- The floor of a small humanoid's trunk: it ties the upper frame to the pelvis.
- Datum: trunk centre; x sideways, y rearward.
- Below: two pelvis brackets with flat tops, M4 threads at x ±27.5 and ±40.5, y ±15.
- Above: four posts, 8 mm square, at (±28, ±50), with M3 threads in their ends.
- Also above: a flat-bottomed battery tray, x ±23.2, held at (±10, ±38) by M3 countersunk screws from its inside. Nothing can be reached under the deck there.
- Hanging below: an inertial sensor with M2.5 screws from underneath at (8, −10) and (−8, −26). It must not shake against the frame.
- Leads pass down near (−44, 33), (−47, 40) and (43, 43), up to 4.5 mm thick.
- Carries about 6 kg of trunk, head, arms and load, with walking shocks on top.
- 100 a year.

Everything here bolts to two parallel planes, so a flat plate does the job. It is 3 mm 6061, laser-cut, with the threaded and countersunk holes finished in a jig.

Two posts carry about 30 N, 35 mm from the pelvis screws. Across the row of M4 countersinks some 65 mm of width is left: 1050 N mm over 97 mm³ is 11 MPa, so shocks of several times the weight are no worry.

The M4 screws are countersunk from above because the battery tray's edge reaches over their heads. The tray's and the sensor's holes are threaded in the deck itself; no nut could be held there.

The outline is an octagon, 101 × 108 mm. It reaches the posts and the full width of the brackets, and drops the corners between them. Notches 15 mm long and up to 15 mm deep, open to the slanted edges, let leads be laid in from the side. The rear two take the leads.

CAD program (build123d, mm):

```python
"""Lower deck."""

from build123d import *

def grid(u, v, centre=(0, 0)):
    return [(centre[0] + i * u / 2, centre[1] + k * v / 2) for i in (1, -1) for k in (1, -1)]


def both_sides(points):
    return [*points, *((-x, -y) for x, y in points)]


CLEAR = {2: 2.4, 2.5: 2.9, 3: 3.4, 4: 4.5}
SINK = {2.5: 5.7, 3: 6.8, 4: 9.1}         # countersinks for ISO 10642
LEG_X = 80
HIP_PITCH_X = -29.5
DECK_T = 3
POST = 8
POST_X, POST_Y = 28, 50
PELVIS_X = LEG_X + HIP_PITCH_X
PELVIS_SCREWS = grid(13, 30, (34, 0))
TRAY_SCREWS = grid(20, 76)
IMU_HOLES = [(8, 8), (-8, -8)]
IMU_Y = -18
CUT = Mode.SUBTRACT


def at_x(x):
    return Plane.YZ.offset(x)


def at_y(y):
    """Sketch axes x, z; it extrudes forward, toward -y."""
    return Plane.XZ.offset(-y)


def at_z(z):
    return Plane.XY.offset(z)


def rounds(d, axis, span, points=((0, 0),), mode=Mode.ADD):
    """Bosses or holes along an axis; points are (y, z), (x, z) or (x, y)."""
    plane = {"x": at_x(min(span)), "y": at_y(max(span)), "z": at_z(min(span))}[axis]
    with BuildSketch(plane) as circles:
        with Locations(*points):
            Circle(d / 2)
    extrude(circles.sketch, amount=max(span) - min(span), dir=plane.z_dir, mode=mode)


def turned(profile, plane=Plane.XY, points=((0, 0),), mode=Mode.ADD):
    """A profile of (diameter, height), revolved about the plane's normal at each point."""
    with BuildPart() as body:
        with BuildSketch(Plane.XZ):
            with BuildLine():
                Polyline([(d / 2, z) for d, z in profile], close=True)
            make_face()
        revolve(axis=Axis.Z)
    add([plane.location * Pos(*point) * body.part for point in points], mode=mode)


def sunk_holes(size, plane, depth, points):
    """Countersunk clearance holes, down from the plane."""
    turned([(0, 0), (SINK[size], 0), (CLEAR[size], (CLEAR[size] - SINK[size]) / 2), (CLEAR[size], -depth), (0, -depth)], plane, points, CUT)


def outline(corners, radius=0, mode=Mode.ADD):
    """Sketch: a polygon with rounded corners."""
    area = sum(a[0] * b[1] - b[0] * a[1] for a, b in zip(corners, corners[1:] + corners[:1]))
    with BuildSketch() as shape:
        Polygon(*(corners if area > 0 else corners[::-1]), align=None)
        if radius:
            fillet(shape.vertices(), radius)
    add(shape.sketch, mode=mode)


POSTS, IMU_SCREWS = grid(2 * POST_X, 2 * POST_Y), [(x, y + IMU_Y) for x, y in IMU_HOLES]


def deck_outline(x, y):
    px, py = POST_X + POST / 2 + 2, POST_Y + POST / 2
    outline([(x, -y), (x, y), (px, py), (-px, py), (-x, y), (-x, -y), (-px, -py), (px, -py)], 3)


with BuildPart() as deck:
    with BuildSketch():
        deck_outline(PELVIS_X, 27)
        with Locations(*grid(94, 69)):                           # cable ways
            RectangleRounded(24, 15, 4, mode=CUT)
    extrude(amount=DECK_T)
    sunk_holes(4, at_z(DECK_T), DECK_T, both_sides(PELVIS_SCREWS))
    rounds(CLEAR[3], "z", (0, DECK_T), POSTS, CUT)
    rounds(3, "z", (0, DECK_T), TRAY_SCREWS, CUT)
    rounds(2.5, "z", (0, DECK_T), IMU_SCREWS, CUT)

result = deck.part
```
